A racing quadcopter carries its 226 g battery on its top plate under two 20 mm straps, and this pad must stop the pack sliding and keep it off the screw heads. Measured from the middle of the plate's hexagonal opening (18.6 mm over corners), with y to the rear, button heads 5.7 mm across and 1.65 mm high stand at x ±13, y 26 and x ±10.2, y 74.6. A second opening, 11.4 mm wide, runs from y 29.6 to 65.7, and a camera mount ends at y -20.5. A 0.2 mm self-adhesive film lies between pad and plate; full thrust presses the pack down with about 19 N, outdoors, among grit. We need 2,000 a year.

The pack must rest on something that grips and stands higher than the screw heads. Silicone does both, and it can be moulded straight onto the film.

The pad is 2.8 mm thick. With the film it stands 3 mm high, so the battery sits 1.35 mm above the 1.65 mm heads. Notches beside the two heads at y 26 leave at least 0.8 mm round them, and the pad ends short of the pair at y 74.6.

It runs from y -16 to 71.3, giving a long pack support over most of its length. Both plate openings are repeated in the pad, so they stay open. All edges slope by 12°, which lets the soft part leave its mould.

The top carries V grooves 0.35 mm deep at 2 mm pitch, crossing at 45° both ways. The diamonds between them give edges against sliding in every direction, and the grooves give grit somewhere to go.

The part in build123d (millimetres):

```python
"""Battery pad."""

import math
from build123d import *

PAD_T = 3
ROUTED_R = 1.2
PAD_HEX_R = 10.1
TOP_WINDOW_HALF = [(0, 29.3), (5.7, 32.5), (5.7, 62.8), (0, 66)]
PAD_HALF = [(0, -16), (13.8, -8), (13.8, 8.5), (7.5, 13.5, 0.5), (7.5, 16.5, 0.5), (13, 13), (16.8, 12.7), (16.8, 20.5), (13, 22), (9, 23.7), (9, 28.3), (13, 30.5), (13, 56), (15.3, 59.5), (15.3, 66.5), (6, 70.8), (0, 71.3)]
PAD_DRAFT, FILM_T = 12, 0.2  # the pad is cured onto a self-adhesive film
TREAD_PITCH, TREAD_DEEP = 2, 0.35


def outline(corners, radius=0.0):
    """A face in XY through the corners, each rounded by its own radius or the general one."""
    if sum(a[0] * b[1] - a[1] * b[0] for a, b in zip(corners, [*corners[1:], corners[0]])) < 0:
        corners = corners[::-1]
    points, bends = [Vector(c[0], c[1]) for c in corners], []
    for k, corner in enumerate(corners):
        here, r = points[k], corner[2] if len(corner) > 2 else radius
        back, on = (points[k - 1] - here).normalized(), (points[(k + 1) % len(points)] - here).normalized()
        half = math.radians(back.get_angle(on)) / 2
        run = r / math.tan(half)
        bends.append((here + back * run, here + (back + on).normalized() * (r / math.sin(half) - r), here + on * run) if run > 1e-3 else (here,))
    edges = []
    for bend, following in zip(bends, bends[1:] + bends[:1]):
        if len(bend) == 3:
            edges.append(Edge.make_three_point_arc(*bend))
        edges.append(Edge.make_line(bend[-1], following[0]))
    return Face(Wire(edges))


def both_sides(half):
    return [*half, *((-c[0], *c[1:]) for c in reversed(half) if c[0])]


def hexagon(x, y, r, turn=0):
    return [(x + r * math.cos(math.radians(turn + 60 * k)), y + r * math.sin(math.radians(turn + 60 * k))) for k in range(6)]


def pad_layer(high, draft):
    with BuildPart() as layer:
        extrude(outline(both_sides(PAD_HALF), 1), high, taper=draft)
        extrude(outline(hexagon(0, 0, PAD_HEX_R, 90), ROUTED_R), high, taper=-draft, mode=Mode.SUBTRACT)
        extrude(outline(both_sides(TOP_WINDOW_HALF), 2), high, taper=-draft, mode=Mode.SUBTRACT)
    return layer.part


top, reach = PAD_T - FILM_T, PAD_HALF[-1][1]
with BuildPart() as pad:
    add(pad_layer(top, PAD_DRAFT))
    for turn in (45, -45):  # diamond tread
        with BuildSketch(Plane.XZ.rotated((0, 0, turn))):
            with GridLocations(TREAD_PITCH, 0, round(2 * reach / TREAD_PITCH), 1):
                Polygon((0, top - TREAD_DEEP), (2 * TREAD_DEEP, top + TREAD_DEEP), (-2 * TREAD_DEEP, top + TREAD_DEEP), align=None)
        extrude(amount=reach, both=True, mode=Mode.SUBTRACT)

result = pad.part
```
